Design the shaft that carries and steps a rack of 100 filled test tubes, under 3 kg in all. Heights are from the underside of the lower bearing, up positive, in mm.

- Two bearings of 12 bore, at 0 to 8 and 37 to 45.
- Above, fixed rings of 17 bore surround the shaft up to 73.
- The rack's hub has a 12 bore, 47 deep, and is 20 outside at its foot and 18 at 88. It drops on by hand, must rest at 77, and is turned through a slot that is open below and 4.06 wide at 88.
- Below, a gear of 12 bore fills -23 to 0, with a 3 mm cross hole at -12.
- A pinion of 8 bore fills -46 to -24, with a 3 mm cross hole at -42. The pin in it also holds the arm that meets the end stop, so seen from above this hole is turned 14.4° anticlockwise from the gear's, which is in line with the hub's slot.

The motor gives at most 1.8 N m, and at the end stop all of it passes through the pinion's end. Salt buffer drips on the upper part. 200 are needed a year.

Buffer rules out plain steel, and the shape is all diameters, so the shaft is turned from stainless 303, which cuts freely. Salt pits 303 sooner than 304 or 316, so drips on it must be wiped off with a damp cloth, not rinsed: water would run down inside the fixed rings to the upper bearing.

A 16 mm collar from 45 to 77 does two jobs: its underside sits on the upper bearing, and its top carries the rack. It keeps 0.5 mm to the fixed rings. Above it the shaft is 11.92 mm, loose enough to drop a rack on by hand, and guides the hub over 44 mm, with a 1 mm chamfer at the tip. A 4 mm cross hole at 88 takes a pin that reaches into the hub's slot.

The bearing seats are a full 12 mm. Below them the shaft drops to 11.96 and then 7.96 mm, so gear and pinion slide on from underneath, and 3 mm pins lock them. The tail's pin hole is the weakest place: 1.8 N m over 67 mm³ is 27 MPa, low for this steel even with the notch.

The model, in FreeCAD:

```python
"""Spindle. Heights are those above the bench: the underside of the lower bearing is at SUB_TOP, 219.

The tubes' places under the nozzle that fills them serve only to set the angle of the tail's pin hole.
"""

from math import acos, atan2, cos, degrees, dist, radians, sin
import FreeCAD as App
import Part
from FreeCAD import Vector

RACK = (-62, 195)
POST = (39, 317)
SUB_TOP = 219
MODULE = 1
PINION_TEETH = 20
IDLER_TEETH = 120
IDLER_PINION_TEETH = 18
SECTOR_TEETH = 180
IDLER_RATIO = IDLER_TEETH / PINION_TEETH
ARM_RATIO = IDLER_RATIO * SECTOR_TEETH / IDLER_PINION_TEETH
PINION_HUB = 8
SPINDLE_PINION_FACE = 14
UPPER_MESH = 196
HUB_PIN = 11
HUB_PIN_D = 3
SPINDLE_D = 12
SPINDLE_TAIL = 8
SPINDLE_COLLAR = 16
SPINDLE_FOOT, SPINDLE_SEAT, SPINDLE_TOP = 173, 296, 340
HOUSING_H = 45
TUBE_COUNT, TUBE_PITCH, FIRST_TUBE_R = 100, 16, 95
DRIVE_PIN_D = 4
DRIVE_PIN_Z = 307
ARM_L = 160


def polar(radius, angle, about=(0, 0)):
    return (about[0] + radius * cos(radians(angle)), about[1] + radius * sin(radians(angle)))


def heading(a, b):
    return degrees(atan2(b[1] - a[1], b[0] - a[0]))


def corner_angle(a, b, opposite):
    """The angle of a triangle between its sides a and b."""
    return degrees(acos((a * a + b * b - opposite * opposite) / (2 * a * b)))


ARM_ANGLE = heading(POST, RACK) + corner_angle(dist(POST, RACK), ARM_L, FIRST_TUBE_R)


def nozzle_at(turn):
    """Where the nozzle stands when the rack has turned clockwise by so many degrees from tube 1."""
    return polar(ARM_L, ARM_ANGLE - turn / ARM_RATIO, POST)


def under_nozzle(turn):
    """The point of the rack that is then under the nozzle."""
    return polar(dist(RACK, nozzle_at(turn)), heading(RACK, nozzle_at(turn)) + turn)


def tube_turns():
    """The rack's angle at each tube: they lie one pitch apart on the spiral that the nozzle draws."""
    turns = [0]
    while len(turns) < TUBE_COUNT:
        step = 10
        for _ in range(12):
            step *= TUBE_PITCH / dist(under_nozzle(turns[-1]), under_nozzle(turns[-1] + step))
        turns.append(turns[-1] + step)
    return turns


TUBE_TURNS = tube_turns()
IDLER_SPAN, SECTOR_REACH = MODULE * (PINION_TEETH + IDLER_TEETH) / 2, MODULE * (IDLER_PINION_TEETH + SECTOR_TEETH) / 2
IDLER = polar(IDLER_SPAN, heading(RACK, POST) + corner_angle(dist(RACK, POST), IDLER_SPAN, SECTOR_REACH), RACK)
RACK_MIDDLE = TUBE_TURNS[-1] / 2
STOP_ARM_ANGLE = (heading(RACK, IDLER) + 180 + RACK_MIDDLE) % 360  # of the arm that meets the end stop; the tail's pin hole lies square to it
TAIL_PIN = SPINDLE_FOOT + PINION_HUB / 2


def turned(*corners):
    """Revolves a half section of (radius, height) corners about Z. A third number chamfers that corner."""
    places = [Vector(c[0], 0, c[1]) for c in corners]
    points = []
    for k, corner in enumerate(corners):
        p = places[k]
        if len(corner) > 2:
            back, on = (places[k - 1] - p).normalize(), (places[(k + 1) % len(places)] - p).normalize()
            points += [p + back * corner[2], p + on * corner[2]]
        else:
            points.append(p)
    face = Part.Face(Part.makePolygon(points + points[:1]))
    return face.revolve(Vector(0, 0, 0), Vector(0, 0, 1), 360)


def cross_hole(z, across, angle=0):
    """A hole through the axis, for a spring pin."""
    return Part.makeCylinder(HUB_PIN_D / 2, across, Vector(*polar(-across / 2, angle), z), Vector(*polar(1, angle), 0))


r, step, collar = SPINDLE_D / 2, SPINDLE_FOOT + PINION_HUB + SPINDLE_PINION_FACE, SUB_TOP + HOUSING_H
slip, seat = 0.02, SUB_TOP - 1
part = turned((0, SPINDLE_FOOT), (SPINDLE_TAIL / 2 - slip, SPINDLE_FOOT, 0.5), (SPINDLE_TAIL / 2 - slip, step), (r - slip, step, 0.5), (r - slip, seat), (r, seat + 1), (r, collar),
              (SPINDLE_COLLAR / 2, collar, 0.3), (SPINDLE_COLLAR / 2, SPINDLE_SEAT, 0.3), (r - 0.04, SPINDLE_SEAT), (r - 0.04, SPINDLE_TOP, 1), (0, SPINDLE_TOP))
part = part.cut(cross_hole(TAIL_PIN, SPINDLE_TAIL, STOP_ARM_ANGLE + 90))
part = part.cut(cross_hole(UPPER_MESH + HUB_PIN, SPINDLE_D))
part = part.cut(Part.makeCylinder(DRIVE_PIN_D / 2, SPINDLE_D, Vector(-r, 0, DRIVE_PIN_Z), Vector(1, 0, 0)))

result = part
Part.show(result)
```
